When the locked knee of a walking brace is loaded, the shin leans forward into a strap. Design the stiff face that spreads this over the shin, 20 a year, the same for both legs.

The worst case is 100 N m at the knee. The strap runs 110 mm below the knee axis, so about 900 N comes onto the pad.

Take the middle of the pad's front as datum. The strap is 20 mm wide and 2.5 mm thick, crosses there level, and is bonded on. It hugs the front on a radius of 85 mm to 26 degrees either side, then runs back to its anchors, 122 mm apart. Behind your piece a 6 mm foam liner is bonded, cut to your outline. The kneecap needs the space from 85 mm above the datum. The edges are near skin, and sweat gets everywhere.

Area is what the shin needs: 900 N on 88 × 140 mm averages 73 kPa, before the foam evens it out. The pad ends 70 mm above the strap, clear of the kneecap. At 88 mm round the curve it stays well inside the strap's anchors.

It is printed in PA12 powder, which needs no tool for 20 pieces a year and doesn't mind sweat. The face is part of a cylinder of 85 mm radius, so the strap lies flat on it. Above and below the strap, the pad itself must carry the pull to its ends.

Most of it is 4 mm thick. A rim, 3 mm wide and 1 mm higher, stiffens the edge, and the corners are rounded to 18 mm. The rim is interrupted by a way 24 mm wide, so that the strap beds on the face with 2 mm to spare on each side. Chevrons and rays stand 1 mm proud in the sunk field.

The load sets this thickness. Under even pressure each half takes 450 N, centred 30 mm from the strap's pull on that half. That bends the middle, where the rim is missing, with 13.5 N m. At 1.5 mm the curved section there has a modulus of only about 180 mm³, so its back edges would see 75 MPa, and printed PA12 breaks at about 48 MPa. At 4 mm it has about 450 mm³, and they see 30 MPa. The thickness grows toward the shin, so the strap keeps its bed of 85 mm radius.

Square edges would dig into the skin, and into the strap where it bends round them. So they are rounded to 1 mm all round the outline, front and back, also where the strap crosses.

CAD program (build123d, mm):

```python
"""Shin pad. Its front is at y = 0."""

import math
from build123d import *

LEFT, RIGHT = 1, -1
SIDES = (LEFT, RIGHT)
STRAP_W = 20
PAD_R = 85
PAD_W = 88
PAD_H = 140
PAD_CORNER = 18
PAD_EDGE = 1  # radius of the outline's front and back edges
PAD_T = 4  # the strap's pull bends the middle: 30 MPa at its back edges
RIB = 1
RIM = 3
CHEVRONS = [(42, 12), (23, 11), (-38, 10), (-50, 10), (-62, 10)]  # height of the point, half width
RAYS = [[(11, 15), (31, 58), (27.5, 60), (8.5, 18)], [(19, 14), (39, 38), (39, 43), (16.5, 16)]]


def runs(corners, closed=False):
    """Straights (a, b) and bends (a, b, middle, radius, angle) through corners (u, v, radius)."""
    n, out = len(corners), []
    points = [Vector(c[0], c[1]) for c in corners]
    for k, p in enumerate(points):
        r = corners[k][2] if len(corners[k]) > 2 and (closed or 0 < k < n - 1) else 0
        if not r:
            out.append((p, p))
            continue
        before, after = (p - points[k - 1]).normalized(), (points[(k + 1) % n] - p).normalized()
        angle = math.atan2(before.cross(after).Z, before.dot(after))
        if abs(angle) < 1e-6:
            out.append((p, p))
            continue
        reach = r * math.tan(abs(angle) / 2)
        out.append((p - before * reach, p + after * reach, p + (after - before).normalized() * r * (1 / math.cos(angle / 2) - 1), r, math.degrees(angle)))
    chain = []
    for k, bend in enumerate(out):
        if len(bend) > 2:
            chain.append(bend)
        if (closed or k < n - 1) and (out[(k + 1) % n][0] - bend[1]).length > 1e-6:
            chain.append((bend[1], out[(k + 1) % n][0]))
    return chain


def beside(path, gap):
    """The path that runs parallel to another, gap to its left."""
    points, out = [Vector(c[0], c[1]) for c in path], []
    for k, p in enumerate(points):
        before = (p - points[k - 1]).normalized() if k else (points[1] - p).normalized()
        after = (points[k + 1] - p).normalized() if k < len(points) - 1 else before
        shift = (before + after).rotate(Axis.Z, 90) * gap / (1 + before.dot(after))
        out.append((p.X + shift.X, p.Y + shift.Y, path[k][2] and path[k][2] - math.copysign(1, before.cross(after).Z) * gap))
    return out


def grown(corners, grow):
    """An outline grown all round if it runs clockwise, else shrunk."""
    return beside([corners[-1], *corners, corners[0]], grow)[1:-1]


def on_pad(u, v, reach):
    """Where the ray from the pad's axis through the place (u round it, v along it) cuts a plane at reach."""
    return Vector(reach * math.tan(u / PAD_R), PAD_R - reach, v)


def pad_prism(corners, near, far):
    """What lies square to the pad's curve, inside an outline."""
    return Solid.make_loft([Wire([Edge.make_line(on_pad(*tuple(r[0])[:2], reach), on_pad(*tuple(r[1])[:2], reach)) if len(r) == 2 else
                                  Edge.make_spline([on_pad(*tuple(Edge.make_three_point_arc(r[0], r[2], r[1]) @ (k / 4))[:2], reach) for k in range(5)], parameters=list(range(5)))
                                  for r in runs(corners, True)]) for reach in (near, far)], ruled=True)


def pad_layer(outer, t):
    with BuildPart(mode=Mode.PRIVATE) as layer:
        with Locations((0, PAD_R, 0)):
            Cylinder(outer, PAD_H + 10)
            Cylinder(outer - t, PAD_H + 10, mode=Mode.SUBTRACT)
    return layer.part


def pad_plate(outer, t):
    """A layer cut to the pad's outline, with its front and back edges rounded."""
    foot = [on_pad(i * PAD_W / 2, -PAD_H / 2, PAD_R + more) for i, more in ((-1, 5), (1, 5), (1, -30), (-1, -30))]
    with BuildPart(mode=Mode.PRIVATE) as plate:
        add(Solid.extrude(Face(Wire.make_polygon(foot)), (0, 0, PAD_H)))
        fillet([e for e in plate.edges() if abs(e.center().X) > 1 and abs(e.center().Z) > 1], PAD_CORNER)
        add(pad_layer(outer, t), mode=Mode.INTERSECT)
        fillet([e for side in plate.faces().sort_by(SortBy.AREA)[-2:] for e in side.edges()], PAD_EDGE)  # front and back are its largest faces
    return plate.part


PAD_OUTLINE = [(i * PAD_W / 2, k * PAD_H / 2, PAD_CORNER) for i, k in ((-1, -1), (1, -1), (1, 1), (-1, 1))]

ribs = [[(0, v), (half, v + half), (half, v + half + 6), (0, v + 6), (-half, v + half + 6), (-half, v + half)] for v, half in CHEVRONS]
ribs += [[(i * u, k * v) for u, v in ray] for ray in RAYS for i in SIDES for k in SIDES]
relief = [pad_layer(PAD_R + RIB, 2 * RIB) & pad_prism(rib, PAD_R - 20, PAD_R + 5) for rib in ribs]
WAY = 2 * PAD_W, 60, STRAP_W + 4
with BuildPart() as face:  # the sunk field inside the rim
    add(pad_prism(grown(PAD_OUTLINE, RIM), PAD_R - 30, PAD_R + 5))
    add(pad_layer(PAD_R + 2 * RIB, 2 * RIB), mode=Mode.INTERSECT)
with BuildPart() as way:  # the strap's way across the rim, with round edges of its own
    add(pad_plate(PAD_R, PAD_T))
    Box(*WAY, mode=Mode.INTERSECT)
with BuildPart() as pad:
    add(pad_plate(PAD_R + RIB, PAD_T + RIB))
    add(face.part, mode=Mode.SUBTRACT)
    Box(*WAY, mode=Mode.SUBTRACT)
    add(way.part)
    add(relief)

result = pad.part
```
